A round circuit board behind a robot joint's motor reads two magnet rings, so it must sit true to the shaft. This part holds it. Datum: the motor can's rear face and its axis; angles in degrees, clockwise as seen from behind the motor.

1. The can has a boss 30.96 mm across and 2.5 high, and M3 threads at radius 22.5 at 25, 66, 133 and 227.
2. The board is 1.6 mm thick, and its near face lies 11.5 mm from the datum. It has 3.2 mm screw holes at 25, 133 and 227, and 2.0 mm locating holes at 36 and 238, all at radius 22.5. Position within 0.05 mm.
3. Brake parts spin inside, up to radius 18.6, from 3 mm above the datum on.
4. A solenoid fills 145 to 215.
5. A cable post is screwed down at 66. Its foot covers 42 to 75 and rests 2 mm above the datum, and its heel reaches in to radius 26.25.
6. 140 a year.

The readers' accuracy depends on one chain: shaft, can, boss, carrier, board. I keep it short by giving the carrier a 31.00 mm bore on the boss and two pegs for the board. Screws only clamp.

It starts as a turned 6061 cup, and the wall is milled away to leave three posts. Seats and pegs are cut from the finished back and bore, so they don't add a clamping error. A printed part would be cheaper to shape but would not hold 0.05 mm.

The ring is 2 mm thick and 52 mm across, which suits the cable post's foot and heel. It is open for 37° to each side of the solenoid's middle.

Posts are 6.6 mm across: with a 3.4 mm screw hole that leaves a 1.6 mm wall, and 0.6 mm to the spinning brake. Two of them are drawn out sideways to carry the pegs, 1.98 mm across and 1.2 high, which stay below the far face of a 1.6 mm board.

The pegs' size comes from the 0.05 mm. The carrier can shift 0.02 mm on the boss, and on pegs of 1.9 mm the board could shift another 0.05 mm, 0.07 mm in all before any error of making. On pegs of 1.98 mm, in holes of 2.00, it shifts 0.01 mm. That makes 0.03 mm of play, and leaves 0.02 mm for making. I ask the board's designer to have both locating holes reamed to 2.00 mm.

Two round pegs with so little play would jam if their spacing were more than 0.02 mm out. So the one at 238 is milled to a diamond, 1.7 mm along the line between the two and 1.98 mm across it, where its round lands are only 0.4 mm wide. Both then still go in when their spacing is up to 0.05 mm out.

The part in build123d (millimetres):

```python
"""Board carrier. Three posts on a ring that is open for the solenoid. Its bore sits on the motor can's boss, and its two pegs centre the board with the encoders' readers. Z = 0 is the can's rear face; the posts stand toward -Z, away from the motor."""

import math
from build123d import *

STAR_T = 2
STAR_AT = 3
CLUTCH_GAP = 1.4
CLUTCH_FLANGE = (36, 1.5)
PRESSURE_T = 0.8
CLUTCH_L = STAR_T + PRESSURE_T + CLUTCH_GAP + CLUTCH_FLANGE[1]
BRAKE_ANGLE = 180
ENCODER_T = 1.4
ENCODER_GAP = 1.4
CARRIER_H = STAR_AT + CLUTCH_L + ENCODER_T + ENCODER_GAP
CAN_BOSS, CARRIER_R, CARRIER_FLOOR, CARRIER_GAP, POST_D = 31, 26, 2, 37, 6.6  # the gap: degrees to each side of the solenoid's middle
POST_R = 22.5
POST_ANGLES = (25, 133, 227)
PEG_D, PEG_H, PEG_SEAT, PEG_LEAD, PEGGED = 2, 1.2, 4, 11, POST_ANGLES[::2]  # two posts have a peg for the board, so many degrees beside their screw
PEG_ANGLES = [a + PEG_LEAD for a in PEGGED]
PEG_PLAY, DIAMOND = 0.01, (1.7, 0.4)  # the pegs' play all round in the board's reamed holes; the second peg's size along the line between the two, and the width of its round lands
CLAMP_SCREW = 66
CLEAR = {2: 2.4, 3: 3.4, 4: 4.5, 5: 5.5, 6: 6.6, 8: 9, 10: 11}
DOWN = (0, 0, -1)


def polar(radius, angle, z=0):
    return Vector(radius * math.cos(math.radians(angle)), radius * math.sin(math.radians(angle)), z)


def chamfered(points):
    """A closed outline; a third number on a corner is its chamfer."""
    out = []
    for before, corner, after in zip(points[-1:] + points, points, points[1:] + points[:1]):
        for other in (before, after) if len(corner) > 2 else ():
            t = corner[2] / math.dist(corner[:2], other[:2])
            out.append((corner[0] + (other[0] - corner[0]) * t, corner[1] + (other[1] - corner[1]) * t))
        out += [corner] * (len(corner) == 2)
    return out


def half_section(points):
    """The sketch of a turned piece, from (radius, z) corners."""
    return Face(Wire.make_polygon([(r, 0, z) for r, z in chamfered(points)]))


def band(inner, outer, z0, z1):
    return half_section([(inner, z0), (outer, z0), (outer, z1), (inner, z1)])


def plain(at, along, d, depth, **more):
    return dict(at=tuple(at), along=tuple(along), d=d, depth=depth, **more)


def drill(holes):
    """Cuts the holes into the piece that is being built: threads at their major diameter, blind ends with the drill's point."""
    tools = []
    for h in holes:
        r = h.get("ream", h["d"]) / 2
        mouth = [(r, 0)]
        if "tap" in h:
            mouth = [(h["tap"] / 2, 0), (h["tap"] / 2, h["tap_depth"]), (r, h["tap_depth"])]
        if "countersink" in h:
            mouth[:1] = [(h["countersink"] / 2, 0), (mouth[0][0], h["countersink"] / 2 - mouth[0][0])]
        tool = Solid.revolve(half_section([(0, 0), *mouth, (r, h["depth"]), (0, h["depth"] + 0.6 * r)]), 360, Axis.Z)
        tools.append(Plane(h["at"], z_dir=h["along"]) * Rot(0, 0, 40) * tool)
    add(tools, mode=Mode.SUBTRACT)


def carrier_posts():
    """The posts' outlines; those with a peg are drawn out to carry it."""
    with BuildSketch(mode=Mode.PRIVATE) as posts:
        for angle in POST_ANGLES:
            screw, peg = polar(POST_R, angle), polar(POST_R, angle + PEG_LEAD)
            with Locations(screw):
                Circle(POST_D / 2)
            if angle in PEGGED:
                with Locations(peg):
                    Circle(PEG_SEAT / 2)
                way, aside = angle + PEG_LEAD / 2 + 90, math.degrees(math.acos((POST_D - PEG_SEAT) / 2 / (peg - screw).length))
                Polygon(*[at + polar(d / 2, way + side * aside) for at, d, side in ((screw, POST_D, -1), (peg, PEG_SEAT, -1), (peg, PEG_SEAT, 1), (screw, POST_D, 1))], align=None)
    return posts.faces()


def carrier_holes():
    return [plain(polar(POST_R, a), DOWN, CLEAR[3], CARRIER_H + 1) for a in (*POST_ANGLES, CLAMP_SCREW)]


def diamond_flanks():
    """What is milled off the second peg, so that it holds the board only across the line between the two."""
    peg, line, (length, land) = polar(POST_R, PEG_ANGLES[1]), sum(PEG_ANGLES) / 2 + 90, DIAMOND
    tip = math.sqrt((PEG_D / 2 - PEG_PLAY) ** 2 - (land / 2) ** 2) * length / (length - land)  # where two flanks would meet beyond a land
    return [[peg + polar(r, way + a) for r, a in ((length / 2, 0), (tip, -90), (PEG_SEAT, 0), (tip, 90))] for way in (line, line + 180)]


posts = carrier_posts()
with BuildPart() as carrier:
    revolve(Rot(0, 0, BRAKE_ANGLE + CARRIER_GAP) * band(CAN_BOSS / 2, CARRIER_R, -CARRIER_FLOOR, 0), revolution_arc=360 - 2 * CARRIER_GAP)
    for post in posts:
        extrude(post, CARRIER_H, DOWN)
    with BuildSketch(Plane.XY.offset(-CARRIER_H)):
        with Locations(*[polar(POST_R, a) for a in PEG_ANGLES]):
            Circle(PEG_D / 2 - PEG_PLAY)
        for flank in diamond_flanks():
            Polygon(*flank, align=None, mode=Mode.SUBTRACT)
    extrude(amount=-PEG_H)
    drill(carrier_holes())

result = carrier.part
```
